Our sprayer parks on four legs, and each needs a guide on the frame. The leg is a steel tube, 35 mm square outside, which slides vertically and is held by a 10 mm pin from left to right. Measure heights from the frame's underside. The frame member beside the guide is 40 mm high at the rear legs and 60 mm at the front ones. The front one ends 8 mm outboard of the leg's middle; beyond it lies the open front end of a side rail, with a gusset on top that is welded to the guide from 40 to 110 mm. With the leg drawn up and pinned, the pin's axis lies at 172 mm, and the foot's plate hangs 5 mm under the frame's underside, which is the room that the foot's weld needs. With the pin out, the guide's lower end stops the foot from going further up. A leg can reach 1,000 mm further down; its upper end is then at 192 mm, and it bears up to 3.4 kN. It shouldn't wobble much, and must still slide when painted and muddy. Make it suit all four places; twenty a year.

A square leg needs a square guide, so this is a sawn length of 45 x 45 x 3 mm S235 tube, welded to the frame member along its side. At the front its outer edge stands before the open rail, so there the gusset takes the place of the outer seam.

Its inside is 39 mm, which leaves 2 mm on each side of the leg for the tube's own weld bead, paint and dirt. That play is generous, so length has to limit the wobble. The sleeve is 215 mm long. At full reach 192 mm of leg are inside, so it can lean 4 mm in 192, about 1.2 degrees, or 21 mm at the foot.

The lower end is flush with the frame's underside and serves as the foot's stop. One 10.5 mm hole passes both walls at 172 mm, with 43 mm of tube above it. The pin presses on two 3 mm walls: 3,400 / (2 x 3 x 10) = 57 MPa, well under the yield of 235.

The model, in CadQuery:

```python
"""Leg sleeve, laid down: x runs up the leg from the frame's underside, and z from left to right, along the pin.

FRAME_TOP, SLEEVE_TOP and LEG_PIN_Z are heights over a level 100 mm below that underside.
"""

import cadquery as cq

FRAME_TOP = 140
RAIL_SIZE = (40, 40, 3)
FRAME_BOTTOM = FRAME_TOP - RAIL_SIZE[1]
SLEEVE_SIZE = (45, 45, 3)
SLEEVE_TOP = 315
LEG_PIN_Z = 272
LEG_HOLE = 10.5

w, h, wall = SLEEVE_SIZE
length = SLEEVE_TOP - FRAME_BOTTOM
corner = 1.5 * wall

inside = (
    cq.Workplane("YZ")
    .rect(w - 2 * wall, h - 2 * wall)
    .extrude(length)
    .edges("|X")
    .fillet(corner - wall)
)

result = (
    cq.Workplane("YZ")
    .rect(w, h)
    .extrude(length)
    .edges("|X")
    .fillet(corner)
    .cut(inside)
    .faces(">Z")
    .workplane(origin=(LEG_PIN_Z - FRAME_BOTTOM, 0, 0))
    .hole(LEG_HOLE)
)
```
